A robot vacuum's two drive wheels need treads that pull on carpet and on smooth, polished floors where there may be grease from kitchens; that makes 8,000 a year. The axle runs 68 mm above the floor, the nylon hub is 112 mm across and 26.5 wide, and the wheel arch has a radius of 79 mm about a point 2 mm below the axle; the wheel can rise 7 mm in it. Each wheel presses on the floor with 108 N, drives with 29 N at up to 0.5 m/s, and must run quietly at night.

Pulling 29 N under 108 N needs a friction of 0.27. Rubber has about twice that on clean, dry floors, so it can be chosen for life. On a film of grease any rubber may fall to 0.15 or so; a wheel then slips at 16 N, which still rolls the robot on over a level floor but isn't the full pull. NBR stands grease and polish. It is moulded directly onto the hub, which saves fitting and gluing a finished tyre. The hub's rim is smooth and NBR doesn't stick to nylon by itself, so the rim must be coated with a bonding agent for this pair before it goes into the mould; without that the tyre can creep round or work off sideways.

Hub and axle height leave 12 mm of rubber, enough to soften door strips. With the wheel fully up, 2 mm stay free under the arch. The outer edges are rounded to 4 mm, so a turn on the spot doesn't scrub on a sharp corner.

The tread has two jobs. A plain band 10 mm wide runs round the middle and keeps unbroken contact on hard floor, for quiet running. On each side of it 30 notches, 4 wide and 2.5 deep, give edges that bite into carpet. They run out through the rounded edges, so both mould halves pull straight off along the axle.

The part in build123d (millimetres):

```python
"""Tyre. The z axis is the axle; z = 0 is the wheel's inner face, and z runs outward."""

from math import radians, sin, tan
from build123d import *

WHEEL_R = 68
WHEEL_W = 28
RIM_R = 56
TREADS = 30
CUT = Mode.SUBTRACT


def level(z):
    return Plane.XY.offset(z)


def outline(plane, points, radius=0):
    """A polygon with round corners; a third number at a corner is that corner's own radius."""
    if sum(a[0] * b[1] - a[1] * b[0] for a, b in zip(points, [*points[1:], points[0]])) < 0:
        points = points[::-1]
    spots, corners = [Vector(*p[:2]) for p in points], []
    for k, (spot, point) in enumerate(zip(spots, points)):
        r = point[2] if len(point) > 2 else radius
        back, on = (spots[k - 1] - spot).normalized(), (spots[(k + 1) % len(spots)] - spot).normalized()
        half = abs(radians(back.get_angle(on))) / 2
        corners.append([spot + back * r / tan(half), spot + (back + on).normalized() * (r / sin(half) - r), spot + on * r / tan(half)] if r else [spot])
    with BuildSketch(plane) as sketch:
        with BuildLine():
            for k, corner in enumerate(corners):
                Line(corners[k - 1][-1], corner[0])
                if len(corner) > 1:
                    ThreePointArc(*corner)
        make_face()
    return sketch.sketch


def spin(points, plane=Plane.XY, mode=Mode.ADD):
    """Revolves (radius, height) points about the plane's normal."""
    revolve(outline(Plane(plane.origin, plane.x_dir, -plane.y_dir), points), Axis(plane.origin, plane.z_dir), mode=mode)


with BuildSketch(level(0), level(WHEEL_W - 9)) as treads:
    with PolarLocations(WHEEL_R, TREADS):
        Rectangle(5, 4)
with BuildPart() as part:
    spin([(RIM_R, 0), (WHEEL_R, 0, 4), (WHEEL_R, WHEEL_W - 1.5, 4), (RIM_R - 0.3, WHEEL_W - 1.5)])
    extrude(treads.sketch, 9, mode=CUT)

result = part.part
```
